Six cables run up the back of a robot's column, and at two heights they need holding in order, so that none rubs or pulls on its plug.
- The column's back is flat, with two M3 threads at one height, 45 right of the middle and 2.5 left of it.
- The cables' centres lie 22 off that face. Right of the middle they are at 37 (5 mm thick), 30 (5), 23.5 (4), 17.3 (4.5), 11.5 (3) and 6 (4).
- Each must go in and come out by hand from behind, without tools and without its plug being taken off.
- The load is the cables' own weight and light tugs.
- Indoors, under a cover, 200 a year.

Six seats of four sizes with narrow mouths would need a costly mould for 200 pieces a year. Sintered PA12 needs none, and it is tough enough for lips that give each time a cable is pressed in.

The shape is a comb, 10 mm wide along the cables. Each seat has its cable's diameter and opens backward through a mouth of 0.7 times that, for example 3.5 mm for a 5 mm cable. The soft jacket squeezes through and then stays. About 2 mm of nylon stands between neighbouring seats and outside the last ones, which the cable spacing just allows.

The comb ends 5 mm behind the cables' centres. Its foot is 4 mm thick and runs out to both sides, so that the two M3 screws are free to a driver even with all the cables in place.

The part in CadQuery (millimetres):

```python
"""Cable clamp. A comb on the column's back; each cable is pressed into its seat through a narrower mouth.

x points left from the column's middle, y backward and z up. The column's back is y = 25, and the screws lie at z = 0.
"""

import cadquery as cq

SPINE_BACK = 25
CLAMP_Y = 47
CLAMP_W = 10
CLAMP_CABLES = [(-37, 5), (-30, 5), (-23.5, 4), (-17.3, 4.5), (-11.5, 3), (-6, 4)]
SCREW_GRIP = 4
SCREW_CLEARANCE = 3.4
CLAMP_SCREWS = [(x, 0) for x in (-45, 2.5)]

foot, tip = SPINE_BACK + SCREW_GRIP, CLAMP_Y + 5
plan = [(-50, SPINE_BACK), (7.5, SPINE_BACK), (7.5, foot), (-2, foot), (-2, tip), (-41.5, tip), (-41.5, foot), (-50, foot)]
part = (
    cq.Workplane("XY")
    .polyline(plan)
    .close()
    .extrude(CLAMP_W / 2, both=True)
    .edges("|Z")
    .edges(">Y")
    .fillet(1)
)

for x, d in CLAMP_CABLES:
    seat = cq.Workplane("XY").center(x, CLAMP_Y).circle(d / 2).extrude(CLAMP_W, both=True)
    mouth = (
        cq.Workplane("XY")
        .center(x, (CLAMP_Y + tip) / 2)
        .rect(0.7 * d, tip - CLAMP_Y)
        .extrude(CLAMP_W, both=True)
    )
    part = part.cut(seat).cut(mouth)

# Clearance holes
holes = (
    cq.Workplane("XZ", origin=(0, SPINE_BACK, 0))
    .pushPoints(CLAMP_SCREWS)
    .circle(SCREW_CLEARANCE / 2)
    .extrude(-SCREW_GRIP)
)

result = part.cut(holes)
```
